- Four of these carry the flight board of a small quadcopter and keep motor vibration, about 380 Hz in hover, away from its gyroscope.
- Heights run from the shoulder of a plastic post, z = 0. The shoulder is 5 mm across; the post above it is 2.8 mm across and 3.2 mm high.
- The board's ear is 0.8 mm thick, with its underside at z 1.2. Its hole is 3.8 mm and the ear is 6.4 mm wide.
- A screw's flange, 3.3 mm across, or a flat cover closes the top at z 3.2.
- The board must neither rattle nor touch the post.
- It is fitted to the ear by hand, before the board goes on its posts.
- 200,000 a year, for use in dry rooms.

Soft silicone, of 10 Shore A, stretches far enough to be worked into the ear by hand. Compression moulding forms it in two halves that part along the axis, with a pin for the bore. The parting runs through one foot at each end; the other feet bend clear as the halves open, and the bore stretches off the pin.

The section follows the stack. A flange on three feet, 1.2 mm together, sets the board's height, a 0.8 mm groove takes the ear, and a second flange with three feet, 1.5 mm together, closes the top. That makes 3.5 mm on a 3.2 mm post, so the screw or cover squeezes it by 0.3 mm and then stops on the post. The squeeze does not depend on how hard the screw is driven. The feet at both ends share it, so the board settles by about 0.15 mm. Under a flat cover they press on the flanges with about 0.05 N, ten times the ear's share of the board's weight. But the feet stand inside the ear's hole, so part of that force passes through the waist and misses the ear, and the groove is no tighter than the ear is thick. The screw's flange bears on only the inner 0.25 mm of the feet's 0.4 mm. So rattle is to be tested under both screw and cover, with the thinnest boards.

At the waist, 0.3 mm of silicone and 0.2 mm of air separate board and post; in a hard knock the silicone meets the post first. The flanges are 5.5 mm across and overlap the 3.8 mm hole by 0.85 mm all round. Their outer end edges are rounded by 0.3 mm, which helps them through the hole.

The feet are there to keep the hover vibration from the gyroscope. Solid flanges of 30 Shore A silicone are too stiff for that: between ear and shoulder they put 8.3 mm², 1.2 mm high, and at about 1.1 MPa that gives 7.6 N/mm. On four of them a board of about 2 g with its parts resonates near 620 Hz, so 380 Hz reaches it about 1.6 times as strong.

Three feet of 0.6 x 0.4 mm have 0.72 mm² and stand 0.8 mm high. At about 0.4 MPa, for 10 Shore A, that gives 0.36 N/mm at each end and about 0.7 N/mm for the grommet. Sideways only the feet touch the post, and it comes to about 0.5 N/mm at most. The board then resonates near 190 Hz upright and lower sideways, and about a third of the vibration gets through. Silicone is stiffer at 380 Hz than at rest, and the board's leads add to it, so the resonance is to be measured on a wired board.

The model, in CadQuery:

```python
"""Grommet."""

import cadquery as cq

RING_TOP = 20.5
POST_D = 2.8
SHOULDER_Z = 17.3
BOARD_T = 0.8
EAR_HOLE = 3.8
GROMMET_D, GROMMET_FLANGE, GROMMET_SQUEEZE = 5.5, 1.2, 0.3  # the flange's height includes its feet
FOOT_L, FOOT_W, FOOT_H, FOOT_ROOT = 0.4, 0.6, 0.8, 0.3  # three soft feet at each end, rooted in the flange; silicone of 10 Shore A
POST_GAP = 0.2  # only the feet touch the post
ROUND = 0.3

r, waist, bore, high = GROMMET_D / 2, EAR_HOLE / 2, POST_D / 2, RING_TOP - SHOULDER_Z + GROMMET_SQUEEZE
part = (
    cq.Workplane("XZ")
    .moveTo(bore + POST_GAP, FOOT_H)
    .lineTo(r - ROUND, FOOT_H)
    .tangentArcPoint((r, FOOT_H + ROUND), relative=False)
    .lineTo(r, GROMMET_FLANGE)
    .lineTo(waist, GROMMET_FLANGE)
    .lineTo(waist, GROMMET_FLANGE + BOARD_T)
    .lineTo(r, GROMMET_FLANGE + BOARD_T)
    .lineTo(r, high - FOOT_H - ROUND)
    .tangentArcPoint((r - ROUND, high - FOOT_H), relative=False)
    .lineTo(bore + POST_GAP, high - FOOT_H)
    .close()
    .revolve(360, (0, 0, 0), (0, 1, 0))
)
for z in (0, high - FOOT_H - FOOT_ROOT):  # feet
    feet = (
        cq.Workplane("XY", origin=(0, 0, z))
        .polarArray(bore, 0, 360, 3)
        .box(FOOT_L, FOOT_W, FOOT_H + FOOT_ROOT, centered=(False, True, False))
    )
    part = part.union(feet)

result = part
```
